This shaft rocks 36° either way and drives two rope grippers in opposite directions, while an 11.5 mm wire rope runs straight through it, square to its axis. Measured along the axis from the rope's centre, it has 26 mm plain bearings from 27.4 to 53.4 mm on both sides, in housings ending at 54 mm, and 4.76 mm drag plates with inner faces at ±19.7 mm, hung on 13.84 mm pins 27 mm above and below the axis; a third 13.84 mm pin, 56 mm below, meets fixed stops. A hand lever with a 25 mm bore sits from 56 to 92 mm, driven by three 6.1 × 18 mm round keys hammered into 6 mm holes from the end, 12.1 mm off the axis and 15°, 135° and 255° counter-clockwise from the upper pin as seen from that end, and retained by a 6 mm screw at 65 mm; the plates pull 17.8 kN, the keys shear at 840 N m, and 3,000 shafts are needed yearly.

The rope has to cross the axis, so the middle is a flat web with a slot through it, 34 mm high and 14 mm wide. The rope stays level while the shaft rocks, which is why the slot is so much higher than the rope. Its mouths flare by 3 mm at 45°.

The web is 39 mm across, just inside the drag plates, and is bored 14 mm for the three pins. A drop forging in 42CrMo4 gives web and shaft in one piece, quenched and tempered.

The journals are ground to 25.8 mm and the lever's seat to 24.96 mm. Half-round seats 18 mm deep take the keys. A ring groove with a 23 mm floor takes the screw's tip, so the lever can turn but not leave when the keys shear. There, 840 N m gives 840,000 / (π × 23³ / 16) = 352 MPa.

The far end reaches 55 mm, 1 mm past its housing, so it can lie on a block while the keys are driven.

The part in FreeCAD (millimetres):

```python
"""Crankshaft."""

import FreeCAD as App
import Part
from FreeCAD import Vector
from math import sqrt

CAM_T = 6.35
PLAY = 0.2
LEAN, SWING, THROW = 21, 36, 27  # the lever leans on its stop, with the crank at the end of its swing
STOP_ARM, WEB_R, COLLAR_D, COLLAR_END = 56, 15, 28, 26.8  # a pin in the crank's tail meets the fixed stops
TAIL_R, THROW_R = 11, 13
JOURNAL_D = 25.8
FAR_END = 55
NEAR_END = 92
ROPE_SLOT, SLOT_MOUTH = (34, 14), 3
HUB_HALF = 18
HUB_SEAT = 24.96
HUB_OUT = NEAR_END - HUB_HALF
SET_AT = -9
SET_GROOVE, GROOVE_FLAT, GROOVE_R = 23, 5, 2  # the ring groove that the retaining screw's tip runs in
SHEAR_HOLE = 6
SHEAR_LENGTH = 18
U_HALF = 6.6
U_WALL = 6.35
CAM_IN = U_HALF + U_WALL + PLAY
CAM_OUT = CAM_IN + CAM_T
PLATE_IN = CAM_OUT + PLAY
WEB_HALF = PLATE_IN - PLAY
JAW_PIN = 14

ORIGIN, X_AXIS, Z_AXIS = Vector(0, 0, 0), Vector(1, 0, 0), Vector(0, 0, 1)


def slot(centre, along, across):
    """Face of a round-ended slot; along reaches an end's centre, across reaches a straight side."""
    tip = along + Vector(along).normalize() * across.Length
    a, b = centre + along - across, centre + along + across
    c, d = centre - along + across, centre - along - across
    edges = [
        Part.Arc(a, centre + tip, b).toShape(),
        Part.LineSegment(b, c).toShape(),
        Part.Arc(c, centre - tip, d).toShape(),
        Part.LineSegment(d, a).toShape(),
    ]
    return Part.Face(Part.Wire(edges))


# The web is a belt laid round three circles; these are the normals of its straight sides.
tail_y = (TAIL_R - WEB_R) / STOP_ARM
tail_x = sqrt(1 - tail_y ** 2)
throw_y = (WEB_R - THROW_R) / THROW
throw_x = sqrt(1 - throw_y ** 2)
belt = [
    Vector(x, y, -WEB_HALF)
    for x, y in [
        (-TAIL_R * tail_x, -STOP_ARM + TAIL_R * tail_y),
        (0, -STOP_ARM - TAIL_R),
        (TAIL_R * tail_x, -STOP_ARM + TAIL_R * tail_y),
        (WEB_R * tail_x, WEB_R * tail_y),
        (WEB_R, 0),
        (WEB_R * throw_x, WEB_R * throw_y),
        (THROW_R * throw_x, THROW + THROW_R * throw_y),
        (0, THROW + THROW_R),
        (-THROW_R * throw_x, THROW + THROW_R * throw_y),
        (-WEB_R * throw_x, WEB_R * throw_y),
        (-WEB_R, 0),
        (-WEB_R * tail_x, WEB_R * tail_y),
    ]
]
edges = []
for i in range(0, len(belt), 3):
    edges.append(Part.Arc(belt[i], belt[i + 1], belt[i + 2]).toShape())
    edges.append(Part.LineSegment(belt[i + 2], belt[(i + 3) % len(belt)]).toShape())
web = Part.Face(Part.Wire(edges)).extrude(Vector(0, 0, 2 * WEB_HALF))
for y in (THROW, -THROW, -STOP_ARM):
    web = web.cut(Part.makeCylinder(JAW_PIN / 2, 2 * WEB_HALF + 2, Vector(0, y, -WEB_HALF - 1)))

journal, seat, step, end = JOURNAL_D / 2, HUB_SEAT / 2, HUB_OUT - HUB_HALF, NEAR_END
profile = [(0, -FAR_END), (journal - 1, -FAR_END), (journal, 1 - FAR_END), (journal, -COLLAR_END), (COLLAR_D / 2, -COLLAR_END),
           (COLLAR_D / 2, COLLAR_END), (journal, COLLAR_END), (journal, step), (seat, step), (seat, end - 0.5),
           (seat - 0.5, end), (2.5, end), (0, end - 4.3), (0, -FAR_END)]
shaft = Part.Face(Part.makePolygon([Vector(x, 0, z) for x, z in profile])).revolve(ORIGIN, Z_AXIS, 360)

groove = slot(
    Vector(SET_GROOVE / 2 + GROOVE_R, 0, HUB_OUT + SET_AT),
    Vector(0, 0, GROOVE_FLAT / 2),
    Vector(GROOVE_R, 0, 0),
).revolve(ORIGIN, Z_AXIS, 360)

length, width = ROPE_SLOT
half_flat = Vector(0, (length - width) / 2, 0)
rope_slot = slot(Vector(-WEB_R - 1, 0, 0), half_flat, Vector(0, 0, width / 2)).extrude(Vector(2 * WEB_R + 2, 0, 0))
mouth = slot(
    Vector(WEB_R - SLOT_MOUTH - 1, 0, 0), half_flat, Vector(0, 0, width / 2 + SLOT_MOUTH + 1)
).extrude(Vector(SLOT_MOUTH + 3, 0, 0))
inner_edges = [edge for edge in mouth.Edges if edge.BoundBox.XMax < WEB_R - SLOT_MOUTH]
mouth = mouth.makeChamfer(SLOT_MOUTH + 2, inner_edges)

shear_hole = Part.makeCylinder(
    SHEAR_HOLE / 2, SHEAR_LENGTH, Vector(sqrt(HUB_SEAT ** 2 - SHEAR_HOLE ** 2) / 2, 0, end - SHEAR_LENGTH)
)
shear_holes = [shear_hole.rotated(ORIGIN, Z_AXIS, 90 + SWING - LEAN + turn) for turn in (0, 120, 240)]

result = web.fuse(shaft).removeSplitter()
for tool in [groove, rope_slot, mouth, mouth.mirror(ORIGIN, X_AXIS)] + shear_holes:
    result = result.cut(tool)
result = result.removeSplitter()
Part.show(result)
```
